Turning this handle down by 45° must draw a sprung lid down its last 4 mm and keep it shut. Datum: pivot axis and lid's middle plane; y rearward, z up, handle flush.

On each side, a fixed 4 mm pin sits at y 4, z -27.2 and pulls with 68 N. The pivot is a hexagonal body, 11 mm across flats, pressed in from x 57.5. A screw head on the lid, 8.5 mm across, at y -26.5, z 0 and x 56 to 61, must stop the handle at both ends. The handle has to lift off over these heads once the pivots are out.

Room for each side piece: x 56.5 to 70, floor at z -36. The lid's hump fills the space between. A thin shell will cover top and outside. Fingers lift the bar from below, 163 mm ahead of the axis, where a 100 N push must do no harm.

A magnet, 10 x 8 x 8 mm, goes low in one side, near a sensor at y -14.5 under the floor. Buffer splashes. 6,000 a year.

The stop screws see the worst load: 100 N x 163/26.5, shared by two, is about 310 N each. Glass-filled PA6 carries that and slides on steel pins. It is injection-moulded, with a slide at each side for the slots and pockets in the cheeks.

A bar joins two round cheeks of 35 mm radius, which clear the floor by 1 mm. In each cheek a slot catches the pin. Its ramp draws 4 mm over about 27° of turn, then passes a crest into a seat 0.2 mm deep, so the lid's own pull keeps the handle down.

An arc slot, 8.9 mm wide, runs round the stop screw's head and ends at both limits. A groove below it lets the handle lift off. The hexagon hole is 0.04 mm tight for the pivot.

The cheek is a web about 3 mm thick with ribs round each slot, which keeps the walls even. Both cheeks have the magnet's pocket. Under the bar, a hollow of 92 x 18 x 9 mm takes gloved fingers.

CAD program (CadQuery, mm):

```python
"""Handle core. The brief's datum, the pivot axis, lies at y 53, z 141 here."""

import math
import cadquery as cq

WALL, DRAFT, LEAST_DRAFT, PLAY = 2.5, 1, 0.6, 0.2
SLOPE = math.tan(math.radians(DRAFT))
WIDTH, HEIGHT, REAR = 300, 182.5, 220
STATION_Y = 57
LID_W = 143
LID_Z = 121
EDGE_R = 4
HUMP_W = 111
POCKET_Y = (17, 112)
HANDLE_FRONT, HANDLE_Z, HANDLE_R, GRIP_BACK = -129, 163, 18, -92
GRIP_L, GRIP_W, GRIP_D, ARM_FROM = 92, 18, 9, GRIP_BACK + 14
PIVOT_Y, PIVOT_Z, CHEEK_R, CHEEK_SLANT, HEEL_Y = 53, 141, 35, 48, 84
HUB_X, HANDLE_LIFT, GLUE_GAP = 66, 45, 0.2
STOP_D = 8.5
STOP_HEAD = 5
STOP_R = 26.5
PIVOT_D = 12.8
PIVOT_FLATS = 11
MAGNET_SIZE, MAGNET_X, MAGNET_R, MAGNET_ANGLE = (10, 8, 8), 60.3, 28.5, -14  # in the right cheek, one pole toward the rim
STRIKE_D = 4
STRIKE_R = 27.5
HOOK_TIP = 44
DRAW = 4
SEAT = 0.2
STRIKE_ANGLE = math.degrees(math.asin((STATION_Y - PIVOT_Y) / STRIKE_R))
STRIKE_Z = PIVOT_Z - STRIKE_R * math.cos(math.radians(STRIKE_ANGLE))


def oblong(width, depth, r):
    return cq.Sketch().rect(width, depth).vertices().fillet(r)


def pad(width, y0, y1, z0, z1, r, draft=DRAFT):
    """A rounded block that narrows on its way up."""
    return (
        cq.Workplane("XY", origin=(0, (y0 + y1) / 2, z0))
        .placeSketch(oblong(width, abs(y1 - y0), r))
        .extrude(z1 - z0, taper=draft)
    )


def span(size, middle=0):
    return middle - size / 2, middle + size / 2


def sideways(section, start, end):
    """A side view (y, z) run from x = start to x = end; section(narrow) gives it drawn in by narrow."""
    narrow = abs(end - start) * math.tan(math.radians(LEAST_DRAFT))
    wires = [
        section(0).val().moved(cq.Location((start, 0, 0))),
        section(narrow).val().moved(cq.Location((end, 0, 0))),
    ]
    return cq.Workplane(obj=cq.Solid.makeLoft(wires, True))


def round_pivot(angle, r):
    """The (y, z) of a point r from the handle's pivot, at an angle from straight down toward the rear."""
    return PIVOT_Y + r * math.sin(math.radians(angle)), PIVOT_Z - r * math.cos(math.radians(angle))


def slant_y(z, gap):
    """Where the slanted front edge of the handle's cheek, or a line a gap outside it, passes the height z."""
    return PIVOT_Y - (CHEEK_R + gap + (z - PIVOT_Z) * math.cos(math.radians(CHEEK_SLANT))) / math.sin(math.radians(CHEEK_SLANT))


def hump_half(z):
    return HUMP_W / 2 + (HEIGHT - z) * SLOPE


def handle_block(inset=0):
    """The drafted outside of the handle."""
    half, low = LID_W / 2 - inset + 20 * SLOPE, LID_Z - 20
    front, back = HANDLE_FRONT + inset - 20 * SLOPE, POCKET_Y[1] - inset + 20 * SLOPE
    block = pad(2 * half, front, back, low, HEIGHT - inset, HANDLE_R - inset)
    return block.faces(">Z").edges().fillet(EDGE_R - inset)


def handle_side(inset=0, front=HANDLE_FRONT - 5, narrow=0):
    """The handle seen from the side: the bar sweeps down into a round cheek."""
    high = HEIGHT + 2
    # the back edge runs from the heel down to where it touches the cheek
    heel_y = HEEL_Y - inset
    dy, dz = heel_y - PIVOT_Y, high - PIVOT_Z
    touch = math.atan2(dy, -dz) - math.acos((CHEEK_R - inset) / math.hypot(dy, dz))
    heel_y -= narrow / math.sin(touch)

    inset, front = inset + narrow, front + narrow
    low, r, bend = HANDLE_Z + inset, CHEEK_R - inset, 45 + inset
    ahead, behind = round_pivot(-CHEEK_SLANT, r), round_pivot(math.degrees(touch), r)
    slant = math.radians(CHEEK_SLANT)
    bend_y, bend_z = slant_y(low, -inset) - bend * math.tan(slant / 2), low - bend
    return (
        cq.Workplane("YZ")
        .moveTo(*behind)
        .lineTo(heel_y, high)
        .lineTo(front, high)
        .lineTo(front, low)
        .lineTo(bend_y, low)
        .threePointArc(
            (bend_y + bend * math.sin(slant / 2), bend_z + bend * math.cos(slant / 2)),
            (bend_y + bend * math.sin(slant), bend_z + bend * math.cos(slant)),
        )
        .lineTo(*ahead)
        .threePointArc(round_pivot(0, r), behind)
        .close()
    )


def handle_opening(grow=0):
    low = PIVOT_Z - CHEEK_R - 3
    return pad(2 * (hump_half(low) + 1 + grow), GRIP_BACK - 1.4 - grow, REAR, low, HEIGHT + 1, 12 + grow)


def arc_slot(r, start, end, width):
    half, middle = width / 2, (start + end) / 2
    a0, a1 = math.radians(start), math.radians(end)
    (y0, z0), (y1, z1) = round_pivot(start, r), round_pivot(end, r)
    first = round_pivot(start, r + half)
    return (
        cq.Workplane("YZ")
        .moveTo(*first)
        .threePointArc(round_pivot(middle, r + half), round_pivot(end, r + half))
        .threePointArc((y1 + half * math.cos(a1), z1 + half * math.sin(a1)), round_pivot(end, r - half))
        .threePointArc(round_pivot(middle, r - half), round_pivot(start, r - half))
        .threePointArc((y0 - half * math.cos(a0), z0 - half * math.sin(a0)), first)
        .close()
    )


def cam_slot():
    """The strike pin's way: a mouth, a ramp that draws the lid down, a crest, and a seat past it."""
    flank, back, crest, mouth = STRIKE_R + STRIKE_D / 2, STRIKE_R - STRIKE_D / 2 - 1, STRIKE_ANGLE + 9, STRIKE_ANGLE + HANDLE_LIFT + 9
    return (
        cq.Workplane("YZ")
        .moveTo(*round_pivot(STRIKE_ANGLE, flank))
        .threePointArc(round_pivot((STRIKE_ANGLE + crest) / 2, flank), round_pivot(crest, flank))
        .threePointArc(round_pivot((crest + HOOK_TIP) / 2, flank + DRAW / 3), round_pivot(HOOK_TIP, flank + DRAW))
        .lineTo(*round_pivot(HOOK_TIP, CHEEK_R + 2))
        .lineTo(*round_pivot(mouth, CHEEK_R + 2))
        .lineTo(*round_pivot(mouth, back))
        .threePointArc(round_pivot((mouth + STRIKE_ANGLE) / 2, back), round_pivot(STRIKE_ANGLE, back))
        .close()
    )


def stop_way(grow=0):
    """Once the pivots are out, the handle lifts off its stop screws along this way."""
    half, y = STOP_D / 2 + 2 * PLAY + grow, PIVOT_Y - STOP_R
    low, high = PIVOT_Z - CHEEK_R - 2, PIVOT_Z - PLAY
    return (
        cq.Workplane("YZ")
        .polyline([(y - half - 2, low), (y + half + 2, low), (y + half, high), (y - half, high)])
        .close()
    )


def stop_grooves():
    return stop_way().extrude(WIDTH, both=True).intersect(handle_opening(STOP_HEAD - 0.5))


def magnet_block(grow, start, end):
    """The magnet's outline, grown, from x = start to x = end."""
    angle = math.radians(MAGNET_ANGLE)
    plane = cq.Plane(
        origin=(start, *round_pivot(MAGNET_ANGLE, MAGNET_R)),
        xDir=(0, math.cos(angle), math.sin(angle)),
        normal=(1 if end > start else -1, 0, 0),
    )
    return (
        cq.Workplane(plane)
        .placeSketch(oblong(MAGNET_SIZE[0] + 2 * grow, MAGNET_SIZE[1] + 2 * grow, grow + 0.1))
        .extrude(abs(end - start), taper=LEAST_DRAFT)
    )


inner, web, outer = hump_half(PIVOT_Z) + 1, hump_half(STRIKE_Z) + 1 + WALL, LID_W / 2
grip_y, stop_arc = (HANDLE_FRONT + GRIP_BACK) / 2, (STOP_R, -90, HANDLE_LIFT - 90)
slack = math.degrees(PLAY / STOP_R)

# the right half: bar and cheek
core = (
    handle_side().extrude(inner)
    .union(sideways(lambda narrow: handle_side(narrow=narrow), inner, outer))
    .intersect(handle_block(WALL + GLUE_GAP))
    .cut(handle_opening())
)

# the cheek's hollow, with walls left around the works
peg_r, peg_h = (PIVOT_D + 5) / 2, outer - web
walls = [
    sideways(lambda narrow: arc_slot(*stop_arc, STOP_D + 2 * WALL - 2 * narrow), web, HUB_X),
    sideways(lambda narrow: arc_slot(STRIKE_R + 2.3, STRIKE_ANGLE + 3, STRIKE_ANGLE + HANDLE_LIFT + 5, 15 - 2 * narrow), web, outer),
    stop_way(2).extrude(4, taper=LEAST_DRAFT).translate((web, 0, 0)),
    magnet_block(WALL, web, outer),
    cq.Workplane(obj=cq.Solid.makeCone(
        peg_r, peg_r - peg_h * math.tan(math.radians(LEAST_DRAFT)), peg_h,
        cq.Vector(web, PIVOT_Y, PIVOT_Z), cq.Vector(1, 0, 0),
    )),
]
hollow = sideways(lambda narrow: handle_side(WALL, ARM_FROM + 1, narrow), outer, web)
for wall in walls:
    hollow = hollow.cut(wall)
core = core.cut(hollow)

# the bar's hollow, around the grip
bar = (
    cq.Workplane("XY", origin=(-1, HANDLE_FRONT, HANDLE_Z + WALL))
    .box(outer + 1, ARM_FROM - 1 - HANDLE_FRONT, HEIGHT - HANDLE_Z - WALL, centered=False)
    .cut(handle_opening(WALL))
    .cut(pad(WIDTH, ARM_FROM - 1.5, 0, HANDLE_Z, HEIGHT, 1))
    .cut(pad(GRIP_L + 2 * WALL, *span(GRIP_W + 2 * WALL, grip_y), HANDLE_Z, HANDLE_Z + GRIP_D + WALL, 11, draft=8))
)
grip = pad(GRIP_L, *span(GRIP_W, grip_y), HANDLE_Z, HANDLE_Z + GRIP_D, 8.5, draft=8).faces(">Z").edges().fillet(3)
core = core.cut(bar).cut(grip)

# straight through the cheek: cam, stop slot, strike pin's seat and pivot
for opening in (
    cam_slot(),
    arc_slot(STOP_R, slack - 90, HANDLE_LIFT - 90 - slack, STOP_D + 2 * PLAY),
    cq.Workplane("YZ").center(STATION_Y, STRIKE_Z).circle(STRIKE_D / 2 + SEAT),
    cq.Workplane("YZ").center(PIVOT_Y, PIVOT_Z).polygon(6, (PIVOT_FLATS - 0.04) / math.cos(math.radians(30))),
):
    core = core.cut(opening.extrude(outer - inner + 2).translate((inner - 2, 0, 0)))

core = core.cut(stop_grooves()).cut(magnet_block(PLAY, outer, MAGNET_X))

result = core.mirror("YZ", union=True)
```
